- Carries a sprung bicycle seat and is itself gripped by the seat-post clamp.
- Datum: a point on the centreline, x forward.
- Three vertical M8 bolts fasten the seat's springs to it: one at x = 47.5, y = 0, two at x = −39, y = ±55 mm. All three seats lie at one height.
- The clamp takes two parallel round rails, 7 mm in diameter, 43 to 44 mm between centres. Its cradle is 35 mm long and must slide at least 15 mm, between the front and rear bolts.
- Worst loads, downward: 642 N on the front bolt, or 353 N on each rear bolt, or 740 N on one rear bolt alone, when the rider leans on one sit bone. Repeated: 0 to 451 N at the front with 0 to 275 N on each rear bolt.
- No lasting bend is allowed.
- Outdoors, in rain.
- 30,000 a year.

The clamp fixes the diameter, so only the steel's strength is left to choose. With the clamp slid fully back, the front bolt is 49 mm from its edge: 642 N × 49 mm over two rods of 33.7 mm³ gives 470 MPa. S355 would stay bent. One rear bolt alone is worse. With the clamp slid fully forward, that bolt is 21 mm behind its edge and 33.25 mm outside the rail, so 740 N bends the rail with 460 MPa and twists it with 365 MPa: √(460² + 3 × 365²) = 780 MPa. I take 42CrMo4, hardened and tempered, which yields near 1,000 MPa.

One rod makes the whole frame. It closes round the front bolt in a 250° loop, runs back as two rails 43.5 mm apart, turns outward and ends in an eye at each rear bolt. The rails are straight for 53.7 mm, which gives the clamp 18.7 mm of sliding.

Every bend has the same 8 mm centreline radius and lies in one plane, so one bending tool does them all and each eye has a 9 mm bore for its M8 bolt. The outer fibres stretch by about 3.5/8 = 44 %, so the rod is bent annealed and hardened afterwards. A thin dip coat keeps rust off.

The part in OpenSCAD (millimetres):

```openscad
// Rail frame.

$fn = 96;

EYE_BORE = 9;  // medium clearance in all wire eyes
FRONT_X = 47.5;
REAR_X = -39;
REAR_Y = 55;  // half the spacing of the rear pair, under the sit bones
RAIL_D = 7;
RAIL_CENTRES = 43.5;
RAIL_EYE_WRAP = 270;
RAIL_SPLAY = 85;
RAIL_TAPER = 50;
RAIL_PINCH = 35;  // the front loop is pinched in behind its bolt
RAIL_R = (EYE_BORE + RAIL_D) / 2;  // one radius for all its bends

function polar(length, angle) = length * [cos(angle), sin(angle)];

// Start, heading and moves (straight, bend to the left, radius) of the rail, from the near eye to the far one.
function rail_form() =
    let (
        eye = [REAR_X, -REAR_Y],
        leave = eye + polar(RAIL_R, 90 + RAIL_SPLAY),
        neck = [FRONT_X, 0] + polar(2 * RAIL_R, -90 - RAIL_PINCH) + polar(RAIL_R, 90 + RAIL_TAPER),
        leg = (-RAIL_CENTRES / 2 - leave[1]) / sin(RAIL_SPLAY),
        slant = (RAIL_CENTRES / 2 + neck[1]) / sin(RAIL_TAPER),
        splay_cut = RAIL_R * tan(RAIL_SPLAY / 2),
        taper_cut = RAIL_R * tan(RAIL_TAPER / 2),
        parallel = neck[0] - slant * cos(RAIL_TAPER) - taper_cut
            - leave[0] - leg * cos(RAIL_SPLAY) - splay_cut,
        straights = [0, leg - splay_cut, parallel, slant - taper_cut, 0],
        loop = 180 + 2 * RAIL_PINCH,
        bends = [-RAIL_EYE_WRAP, -RAIL_SPLAY, RAIL_TAPER, -RAIL_TAPER - RAIL_PINCH, loop],
        // the far half repeats the near one backwards
        moves = [for (i = [0:8]) [straights[min(i, 9 - i)], bends[min(i, 8 - i)], RAIL_R]],
        heading = RAIL_SPLAY + RAIL_EYE_WRAP
    )
    [eye + polar(RAIL_R, heading + 90), heading, moves];

// Points and headings along the centre line, one for each section of the rod.
function stations(at, way, moves, i = 0) =
    i == len(moves) ? [] :
    let (
        straight = moves[i][0],
        angle = moves[i][1],
        radius = moves[i][2],
        side = 90 * sign(angle),
        centre = at + polar(straight, way) + polar(radius, way + side),
        steps = ceil($fn * abs(angle) / 360),
        first = i == 0 || straight > 0 ? 0 : 1  // bends in a row share a section
    )
    concat(
        [for (k = [first:steps])
            let (turn = angle * k / steps)
            [centre + polar(radius, way - side + turn), way + turn]],
        stations(centre + polar(radius, way - side + angle), way + angle, moves, i + 1)
    );

module bent_rod(d, start, heading, moves) {
    path = stations(start, heading, moves);
    n = $fn;
    last = len(path) - 1;

    points = [
        for (s = path, j = [0:n - 1])
            let (
                a = 360 * j / n,
                p = s[0] + polar(d / 2 * cos(a), s[1] + 90)
            )
            [p[0], p[1], d / 2 * sin(a)]
    ];
    sides = [
        for (i = [0:last - 1], j = [0:n - 1])
            let (k = (j + 1) % n)
            [i * n + k, i * n + j, (i + 1) * n + j, (i + 1) * n + k]
    ];
    ends = [
        [for (j = [0:n - 1]) j],
        [for (j = [0:n - 1]) last * n + n - 1 - j]
    ];

    polyhedron(points = points, faces = concat(sides, ends), convexity = 10);
}

rail = rail_form();
bent_rod(RAIL_D, rail[0], rail[1], rail[2]);
```
